In a robot's claw, each finger's pair of cranks is turned by a short spindle with a worm wheel on it; at 40 a year, these work in dust and rain. The spindle turns in plain 22 mm bores of a hard-anodised aluminium housing, which reach from 10 to 20 mm on one side of the wheel's middle and from 14 to 20 on the other, with an O-ring 22 × 1.5 at each outer face. The wheel has a 22 mm bore and a 4 mm cross hole 9 mm from its middle, and a crank lies against each end of the spindle, clear of the housing, held by three M3 on a 15 mm circle. One finger with its cranks is the other turned over, but their wheels lie the same way up, on either side of one worm, so the wheels' 24 teeth stand a quarter of a pitch off the cranks: seen from the end nearer the cross hole, one M3 at each end lies 3.75° clockwise from that hole's line. If one finger jams, it takes the whole 24 Nm.

The housing's bores are plain, and the motion is slow. The spindle is therefore turned from phosphor bronze and runs directly in the hard-anodised bores, at 21.95 mm in 22.

It is 40.6 mm long. That puts each crank 0.3 mm clear of the housing, so the cranks' screws clamp on the spindle and not on the housing.

A 4 mm pin through wheel and spindle carries the torque. At 24 Nm each of its two shear planes takes 24,000 / 21.95 = 1.1 kN, or 87 MPa, which a stainless dowel bears easily. The hole is 0.02 mm under size in the spindle, to grip the pin.

Three M3 threads, 6 mm deep, are cut in each end. The 8.5 mm bore through the middle leaves 1.75 mm beside them. Alone, these screws don't hold the cranks in a jam: each crank then takes 12 Nm, or 12,000 / 7.5 = 1.6 kN on the screws' circle, while three stainless M3, tightened to about 1.6 kN each, grip with only 3 × 1.6 × 0.15 = 0.7 kN. The crank would slip in its 3.4 mm holes and could work the screws loose. Each end therefore has two holes for 3 × 12 mm dowels, 6 mm deep on the same circle and midway between threads. They lie 13 mm apart, so each dowel takes 12,000 / 13 = 0.92 kN, or 131 MPa, which stainless steel bears too. The crank's designer is asked for the same two holes, right through the crank, on the side away from its finger. They are reamed together with the spindle's, 0.02 mm under size to grip the dowels, so each spindle stays with its own two cranks. Chamfers of 0.5 mm at both ends let the spindle enter the O-rings without cutting them. The bronze needs no finish.

CAD program (build123d, mm):

```python
"""Claw spindle."""

import math
from build123d import *

TNC = 11.1  # 7/16-28 UNEF, IEC 61169-17
CLAW_TEETH = 24
CRANK_PCD = 15
CRANK_Z = 20.3
PITCH = {2: 0.4, 3: 0.5, 4: 0.7, 5: 0.8, 6: 1.0, 8: 0.5, TNC: 25.4 / 28, 12: 1.5, 16: 1.0, 20: 1.5}
LEAD_IN = 0.5
PRESS = 0.02


def polar(r, angle, centre=(0, 0)):
    return centre[0] + r * math.cos(math.radians(angle)), centre[1] + r * math.sin(math.radians(angle))


def bolt_circle(d, count, start=0, centre=(0, 0)):
    return [polar(d / 2, start + 360 * k / count, centre) for k in range(count)]


AXES = {"X": Vector(1, 0, 0), "Y": Vector(0, 1, 0), "Z": Vector(0, 0, 1)}


def spot(point, at, axis):
    u, v = point
    return Vector({"X": (at, u, v), "Y": (u, at, v), "Z": (u, v, at)}[axis])


def facing(point, at, way=1, axis="Z"):
    """A place on a face across the axis, with its Z along (way = 1) or against (way = -1) that axis."""
    return Plane(spot(point, at, axis), x_dir=AXES["Y" if axis == "X" else "X"], z_dir=AXES[axis] * way).location


def spun(profile):
    """A solid of revolution about Z from corners (diameter, z) or (diameter, z, chamfer)."""
    corners = [Vector(p[0] / 2, 0, p[1]) for p in profile]
    points = []
    for k, (corner, given) in enumerate(zip(corners, profile)):
        neighbours = corners[k - 1], corners[(k + 1) % len(corners)]
        points += [corner + (n - corner).normalized() * given[2] for n in neighbours] if len(given) > 2 else [corner]
    return Solid.revolve(Face(Wire.make_polygon(points)), 360, Axis.Z)


def turned(*profile):
    add(spun(profile))


def sink(profile, points, face, depth, axis, frame=Location()):
    """Cuts a hole of that profile at each point, from the face toward the sign of depth."""
    tool = spun(profile)
    add([frame * facing(p, face, math.copysign(1, depth), axis) * tool for p in points], mode=Mode.SUBTRACT)


def holes(points, d, face, depth, axis="Z", **where):
    sink([(0, 0), (d, 0), (d, abs(depth)), (0, abs(depth))], points, face, depth, axis, **where)


def tapped(points, m, face, depth, axis="Z", **where):
    """Blind threads, with the tap drill two pitches deeper. Threads that go through are plain holes."""
    length, core = abs(depth), m - PITCH[m]
    end = length + 2 * PITCH[m]
    sink([(0, 0), (m, 0), (m, length), (core, length), (core, end), (0, end + 0.18 * core)], points, face, depth, axis, **where)


def seat(points, d, face, depth, axis="Z"):
    """Bores that fit, with a lead-in."""
    sink([(0, 0), (d + 2 * LEAD_IN, 0), (d, LEAD_IN), (d, abs(depth)), (0, abs(depth))], points, face, depth, axis)


CENTRE = [(0, 0)]
CLAW_SPINDLE_D, CLAW_PIN = 21.95, (0, -9)

with BuildPart() as spindle:
    turned((0, -CRANK_Z), (CLAW_SPINDLE_D, -CRANK_Z, LEAD_IN), (CLAW_SPINDLE_D, CRANK_Z, LEAD_IN), (0, CRANK_Z))
    holes(CENTRE, 8.5, -CRANK_Z, 2 * CRANK_Z)
    seat([CLAW_PIN], 4 - PRESS, CLAW_SPINDLE_D / 2, -CLAW_SPINDLE_D, "X")
    for s in (-1, 1):
        tapped(bolt_circle(CRANK_PCD, 3, 60 + 90 / CLAW_TEETH), 3, s * CRANK_Z, -s * 6)
        seat(bolt_circle(CRANK_PCD, 3, 90 / CLAW_TEETH)[1:], 3 - PRESS, s * CRANK_Z, -s * 6)  # dowels that hold the crank in a jam, reamed together with it

result = spindle.part
```
